This is the upright at each corner of a low rolling printer stand for dry rooms; we need 120,000 a year. Measure from its foot, z = 0, where a steel M8 nut seats with a 15 mm square flange and an 11.5 mm round pilot that reaches 6 mm up inside. The top board rests on the upper end at z = 288 mm. Two 15 mm square steel rails butt against one side for good, centred at z = 33 and z = 280.5 mm. At z = 33 mm an M6 bolt also crosses the leg at right angles to the rails, with an 11 mm washer on the outer face, and pulls the end of a shelf against the inner face with 1,250 N. The leg carries up to 235 N downward and, when the stand is shoved sideways, up to 6.4 N m of bending at the bolt.

The rails are steel and stay on for good, so the leg is mild steel S235 tube that can be MIG welded to them, 15 x 15 x 1.2 mm to match their width. It is sawn square to 288 mm, because both ends are bearing faces.

The 12.6 mm bore lets the nut's 11.5 mm pilot in with about 0.5 mm a side, which leaves room for the tube's weld seam. With 1.5 mm corners, the outer face has a 12 mm flat, enough for the 11 mm washer.

One 7 mm hole goes through both walls at z = 33 mm. It gives the M6 bolt 1 mm of play for welding errors and coating, and since it runs right through, the same leg serves every corner. At this hole the section modulus falls to about 163 mm³, so 6.4 N m gives about 40 MPa, far below the 235 MPa yield.

The leg is powder coated after welding, together with its frame.

CAD program (FreeCAD, mm):

```python
"""Leg."""

import FreeCAD as App
import Part
from FreeCAD import Vector

TUBE, TUBE_R = 15, 1.5
WALL = 1.2
LEG_L = 288
SHELF_UP = 33  # foot of the leg to the middle of shelf and lower rail
CLEAR_D = 7  # M6 clearance, coarse series


def rounded_bar(side, length, radius):
    """Square bar along Z with rounded long edges, standing on the XY plane."""
    bar = Part.makeBox(side, side, length, Vector(-side / 2, -side / 2, 0))
    long_edges = [e for e in bar.Edges if e.BoundBox.ZLength > length / 2]
    return bar.makeFillet(radius, long_edges)


def tube(length):
    """Square tube along Z, standing on the XY plane."""
    bore = TUBE - 2 * WALL
    outer = rounded_bar(TUBE, length, TUBE_R)
    inner = rounded_bar(bore, length, TUBE_R - WALL)
    return outer.cut(inner)


bolt_hole = Part.makeCylinder(
    CLEAR_D / 2, 2 * TUBE, Vector(-TUBE, 0, SHELF_UP), Vector(1, 0, 0)
)

result = tube(LEG_L).cut(bolt_hole)
Part.show(result)
```
